A fitter's key turns this gear to open and close a large chuck. It lies radially; distances run outward from the chuck's axis.

- Mates with a straight bevel wheel at 90°: 210 teeth, module 4, 20°, profile shift −0.3, teeth from 390 to 420 mm. The ratio is 15 to 1.
- Inner bearing: 16 mm bore, from 324.8 to 344.8 mm.
- Outer bearing: 42 mm bore, from 426 to 448.5 mm. Its inner end also takes the outward thrust.
- From 345.4 to 384 mm a fixed plate passes on the wheel's side, 11.4 mm from the gear's own axis.
- Key: 22 mm square, entering from outside.
- Torque by hand up to 450 N m, a few hundred slow turns for each change of pipe size.
- With the outer bearing out, it must leave through a 68 mm hole.
- Greased, in a welding shop.
- 60 a year.

210 / 15 gives 14 teeth. A shift of +0.3 matches the wheel and also avoids undercut, which at 14 teeth needs about 0.18. The tip diameter becomes 66.4 mm and still passes the 68 mm hole.

At the middle of the face the radius is 27 mm, so the tooth force is 450 / 0.027 = 16.7 kN. That asks for case-hardened 16MnCr5. The blank is turned, the teeth are milled gap by gap, the socket is broached, and the bearing surfaces are ground after hardening.

There is a journal on each side of the teeth, so they do not overhang: a 16 mm pilot inside and a 42 mm journal outside, each with 0.08 mm play. A 48 mm collar ends at 425.9 mm and bears on the outer bearing's end. Between pilot and teeth the shank is 22 mm thick, and clears the fixed plate by 0.4 mm.

The square socket is 22.1 mm wide and 25 mm deep. Its pilot drilling stops at 420.5 mm, just outside the teeth, so it does not weaken them.

The model, in CadQuery:

```python
"""Pinion."""

from math import acos, cos, pi, radians, sin, tan
import cadquery as cq

EDGE = 1  # chamfer of outer edges and lead-ins
MODULE, PINION_TEETH, WHEEL_TEETH, PRESSURE_ANGLE, SHIFT = 4, 14, 210, 20, 0.3
FACE_WIDTH, BACKLASH = 30, 0.36
WHEEL_R, PINION_R = MODULE * WHEEL_TEETH / 2, MODULE * PINION_TEETH / 2
TOE_R = WHEEL_R - FACE_WIDTH
PINION_TIP, PINION_ROOT = PINION_R + MODULE * (1 + SHIFT), PINION_R - MODULE * (1.25 - SHIFT)
PILOT_D, PILOT_FROM, SHANK_D, SHANK_FROM, SHANK_FILLET = 16, 326, 22, 345.1, 3
COLLAR_D, COLLAR_TO, JOURNAL_D, PINION_END, TOE_LEAD = 48, 425.9, 42, 448.5, 2
JOURNAL_PLAY, PILOT_PLAY = 0.08, 0.08
SOCKET, SOCKET_DEEP, SOCKET_PILOT, SOCKET_DRILL = 22.1, 25, 22.5, 28  # for the 22 mm square of a chuck key


def pinion_flank(steps=6):
    """One side of a tooth gap at the heel, from the base circle to past the tip: (across, along the gap's middle)."""
    angle = radians(PRESSURE_ANGLE)
    base = PINION_R * cos(angle)
    thick = pi * MODULE / 2 + 2 * SHIFT * MODULE * tan(angle) - BACKLASH / 2
    start = pi / PINION_TEETH - thick / (2 * PINION_R) - (tan(angle) - angle)
    rolls = [tan(acos(base / (PINION_TIP + EDGE))) * k / steps for k in range(steps + 1)]
    return [(base * (sin(start + t) - t * cos(start + t)), base * (cos(start + t) + t * sin(start + t))) for t in rolls]


def pinion_profile():
    """The turned blank, (radius, distance from the chuck's axis) from the pilot's end to the socket's."""
    pilot, journal, lead = (PILOT_D - PILOT_PLAY) / 2, (JOURNAL_D - JOURNAL_PLAY) / 2, EDGE / 2
    toe = PINION_TIP * (TOE_R + TOE_LEAD) / WHEEL_R
    return [(pilot - lead, PILOT_FROM), (pilot, PILOT_FROM + lead), (pilot, SHANK_FROM), (SHANK_D / 2, SHANK_FROM), (SHANK_D / 2, TOE_R), (toe - TOE_LEAD, TOE_R), (toe, TOE_R + TOE_LEAD), (PINION_TIP, WHEEL_R),
            (COLLAR_D / 2, WHEEL_R), (COLLAR_D / 2, COLLAR_TO), (journal, COLLAR_TO), (journal, PINION_END - EDGE), (journal - EDGE, PINION_END)]


def gap_section(z):
    """The outline of a tooth gap across the pinion's axis, at z from the chuck's axis."""
    right, left = ([(side * x * z / WHEEL_R, y * z / WHEEL_R) for x, y in flank] for side in (1, -1))
    return (
        cq.Workplane("XY", origin=(0, 0, z))
        .moveTo(*right[0])
        .spline(right[1:], includeCurrent=True)
        .lineTo(*left[-1])
        .spline(left[-2::-1], includeCurrent=True)
        .threePointArc((0, PINION_ROOT * z / WHEEL_R), right[0])
        .close()
        .val()
    )


flank = pinion_flank()
outline = (
    cq.Sketch()
    .polygon([(0, PILOT_FROM), *pinion_profile(), (0, PINION_END), (0, PILOT_FROM)])
    .vertices(cq.selectors.NearestToPointSelector((SHANK_D / 2, TOE_R, 0)))
    .fillet(SHANK_FILLET)
    .reset()
)
pinion = cq.Workplane("XZ").placeSketch(outline).revolve(360, (0, 0, 0), (0, 1, 0))

gap = cq.Workplane(obj=cq.Solid.makeLoft([gap_section(z) for z in (TOE_R - EDGE, WHEEL_R + EDGE)], True))
for k in range(PINION_TEETH):
    pinion = pinion.cut(gap.rotate((0, 0, 0), (0, 0, 1), (k + 0.5) * 360 / PINION_TEETH))

end = cq.Workplane("XY", origin=(0, 0, PINION_END))
pinion = pinion.cut(end.rect(SOCKET, SOCKET).extrude(-SOCKET_DEEP))
pinion = pinion.cut(
    cq.Workplane("XY", origin=(0, 0, PINION_END)).circle(SOCKET_PILOT / 2).extrude(-SOCKET_DRILL)
)

result = pinion
```
